- One of two side plates that form the outer link of a powered arm; 300 a year.
- Datum: the elbow axis, x along the link. The link's centre line lies at z = 32.
- Elbow hub: spigot 55.92, eight M8 screws on an 80 circle, entering from outside.
- Cross webs at x 140, 440 and 705, and a tip block centred on x 940 with its screws at x 912, each held by M8 screws at z 32 ± 27.
- Covers lie on the long edges, 45 above and below the centre line, with M4 screws every 65 from x 110 to 890, 5 from the plate's inner face.
- A 12 mm fibre sleeve crosses the plate near x 540, and hose and cable bundles between x 750 and 880.
- A sensor with an M8 x 1 thread screws into the plate 61 from the axis, 5.5° below x. Cable ties need M4 threads at (100, 38) and (690, 34).
- Worst moment: 360 N m at the elbow, half the drive's peak.

The M4 screws enter the plate's edge, so it needs thickness for a thread: 10 mm leaves 3 mm on each side. That also gives the hub's M8 screws full-depth threads. In 6061-T6 the plate can be cut by laser. The hub's 56 mm seat is then routed round, because it centres the joint, and the holes are drilled in a jig.

Three windows, 48 high, let the fibre and bundles cross and save mass. The weakest place is a window with an edge screw above and below it. The section modulus there is 8,200 mm³, so even the full 360 N m gives only 44 MPa.

Round the elbow the plate widens to a disc of 70 mm radius, which leaves 30 mm of metal outside the screws' circle. The far end is a half circle of 45 mm, concentric with the tip. Between the windows the plate stays solid, where the webs are bolted.

CAD program (build123d, mm):

```python
"""Upper plate."""

import itertools
from functools import cache
from math import cos, pi, radians, sin, tan
from build123d import *

X, Y, Z = Vector(1, 0, 0), Vector(0, 1, 0), Vector(0, 0, 1)
HIGH = (Align.CENTER, Align.CENTER, Align.MAX)
CUT = Mode.SUBTRACT


def pm(size, about=0):
    return (about - size, about + size)


def grid(*axes):
    """Every point that the given x, y (and z) values make."""
    return list(itertools.product(*(a if isinstance(a, (tuple, list, range)) else (a,) for a in axes)))


def ring(count, radius, z, start=0, centre=(0, 0)):
    turns = [radians(start + 360 * k / count) for k in range(count)]
    return [(centre[0] + radius * cos(a), centre[1] + radius * sin(a), z) for a in turns]


def seats(way, points):
    """A place at each point, with its z along way."""
    return [Location(Plane(p, x_dir=Z if abs(way.X) > 0.9 else X - way * way.X, z_dir=way)) for p in points]


CLEAR = {3: 3.4, 4: 4.5, 5: 5.5, 6: 6.6, 8: 9, 10: 11, 12: 13.5}
TRIP_R = 61
TRIP_AT, LOWER_SWITCH, UPPER_SWITCH = (ring(1, TRIP_R, 0, angle)[0][:2] for angle in (5, -3.5, -5.5))  # the switches trip just outside the range
HUB_PILOT = 56
HUB_SCREW_R = 40
UPPER_L = 940
UPPER_RISE = 32
PLATE_T = 10
PLATE_HALF = 45
ROOT_R = 70
WINDOW_W = 48
SIDE_START = 45
UPPER_ROW = range(110, 891, 65)
UPPER_WEBS = (140, 440, 705)
WEB_HOLES = 27
UPPER_WINDOWS = [(180, 400), (480, 665), (745, 885)]
TIP_HOLES = grid(-28, pm(WEB_HOLES))
UPPER_TIES = [(100, 38), (690, 34)]


def drill(d, depth, way, points, lead_in=0):
    """Holes whose mouths lie at the points and face way."""
    with Locations(*seats(way, points)):
        Cylinder(d / 2, depth, align=HIGH, mode=CUT)
        if lead_in:
            Cone(d / 2, d / 2 + lead_in, lead_in, align=HIGH, mode=CUT)


def outline(points):
    """A face through corners (u, v), or (u, v, radius)."""
    spots, edges, ends = [Vector(p[:2]) for p in points], [], []
    for k, (p, here) in enumerate(zip(points, spots)):
        come, go = (here - spots[k - 1]).normalized(), (spots[(k + 1) % len(spots)] - here).normalized()
        back = p[2] * tan(radians(come.get_angle(go)) / 2) if len(p) > 2 else 0
        ends.append((here - come * back, here + go * back))
        if back:
            edges.append(Edge.make_tangent_arc(ends[-1][0], come, ends[-1][1]))
    edges += [Edge.make_line(a[1], b[0]) for a, b in zip(ends, ends[1:] + ends[:1]) if (a[1] - b[0]).length > 1e-6]
    face = Face(Wire(edges))
    return face if face.normal_at().Z > 0 else -face


def run(face, way, start, end, mode=Mode.ADD):
    """Extrudes a sketch along X (drawn in y, z), Y (drawn in x, z) or Z (drawn in x, y)."""
    plane = Plane.YZ if way.X else Plane.XZ if way.Y else Plane.XY
    extrude(Pos(way * start) * (plane * face), end - start, dir=way, mode=mode)


def obround(length, width):
    """A slot along u, about the origin."""
    return outline([(u * length / 2, v * width / 2, width / 2) for u, v in ((-1, -1), (1, -1), (1, 1), (-1, 1))])


def disc(d, at=(0, 0)):
    return Pos(at) * Face(Wire.make_circle(d / 2))


def link_plate(rise, far_end, row, webs, windows, switch, ties):
    """From y = 0 to its thickness; far_end is its outline there, from below to above."""
    top, low = rise + PLATE_HALF, rise - PLATE_HALF
    with BuildPart() as plate:
        run(outline([(0, low), *far_end, (SIDE_START - 10, top, 30), (-ROOT_R / 2, ROOT_R * cos(pi / 6))]), Y, 0, PLATE_T)
        run(disc(2 * ROOT_R), Y, 0, PLATE_T)
        for start, end in windows:
            run(Pos((start + end) / 2, rise) * obround(end - start, WINDOW_W), Y, 0, PLATE_T, CUT)
        drill(HUB_PILOT, PLATE_T, -Y, [(0, 0, 0)])
        drill(8, PLATE_T, -Y, [*((x, 0, z) for x, z, _ in ring(8, HUB_SCREW_R, 0, 22.5)), (switch[0], 0, switch[1])])
        drill(CLEAR[8], PLATE_T, -Y, grid(webs, 0, pm(WEB_HOLES, rise)))
        drill(4, PLATE_T, -Y, [(x, 0, z) for x, z in ties])
        for s in pm(1):
            drill(4, 12, Z * s, grid(row, PLATE_T / 2, rise + s * PLATE_HALF))
    return plate.part


@cache
def make_upper_plate():
    end = [(UPPER_L + PLATE_HALF, z, PLATE_HALF) for z in pm(PLATE_HALF, UPPER_RISE)]
    with BuildPart() as plate:
        add(link_plate(UPPER_RISE, end, UPPER_ROW, UPPER_WEBS, UPPER_WINDOWS, UPPER_SWITCH, UPPER_TIES))
        drill(CLEAR[8], PLATE_T, -Y, [(UPPER_L + x, 0, UPPER_RISE + z) for x, z in TIP_HOLES])
    return plate.part


result = make_upper_plate()
```
